- Sits between a removable battery and controller carrier and the walking deck of a camera car. It must stop rattle and protect the carrier's anodised underside.
- Above: a flat plate, 124 × 136 mm, with 8 mm corner radii. Datum is its middle.
- Below: a metal deck with raised grip bars 1.2 mm high.
- Two M5 thumb screws pass through at (−50, 15) and (46, 15) and pull the carrier down. Each enters a nut in the deck whose head is 10 mm across and 1 mm high.
- The carrier weighs about 2.5 kg and is lifted off after each job; the pad should come away with it and not catch on hands or cases.
- Dust, shoes nearby, 5 to 40 °C.
- 200 a year.

The plate would otherwise stand metal to metal on the deck's narrow bars. A 2 mm rubber sheet takes up their small differences in height and adds friction. It is still thin enough for the thumb screws to pull the carrier down firmly.

The outline is 120 × 132 mm with 6 mm corners. It stays 2 mm inside the plate all round, so no edge sticks out to be peeled off when the carrier is packed.

Both screw holes are 11 mm. They clear the 10 mm nut heads, so the rubber isn't trapped on them when the screws are tightened.

A flat piece in these numbers doesn't justify a mould or a cutting die, so it is laser-cut from sheet. It is glued to the plate and leaves with the carrier.

CAD program (build123d, mm):

```python
"""Carrier pad."""

from build123d import *

CARRIER_X, CARRIER_Y = 216, 915
BASE_W = 124
BASE_L = 136
BASE_R = 8
BASE_SHIFT = 28
PAD_T = 2
CARRIER_SCREWS, PAD_HOLE = [(194, 930), (290, 930)], 11  # thumb screws hold it to rivet nuts in the deck
CUT = Mode.SUBTRACT
BASE_HOLES = [(x - CARRIER_X - BASE_SHIFT, y - CARRIER_Y) for x, y in CARRIER_SCREWS]

with BuildPart() as pad:
    with BuildSketch():
        RectangleRounded(BASE_W - 4, BASE_L - 4, BASE_R - 2)
        with Locations(*BASE_HOLES):
            Circle(PAD_HOLE / 2, mode=CUT)
    extrude(amount=PAD_T)

result = pad.part
```
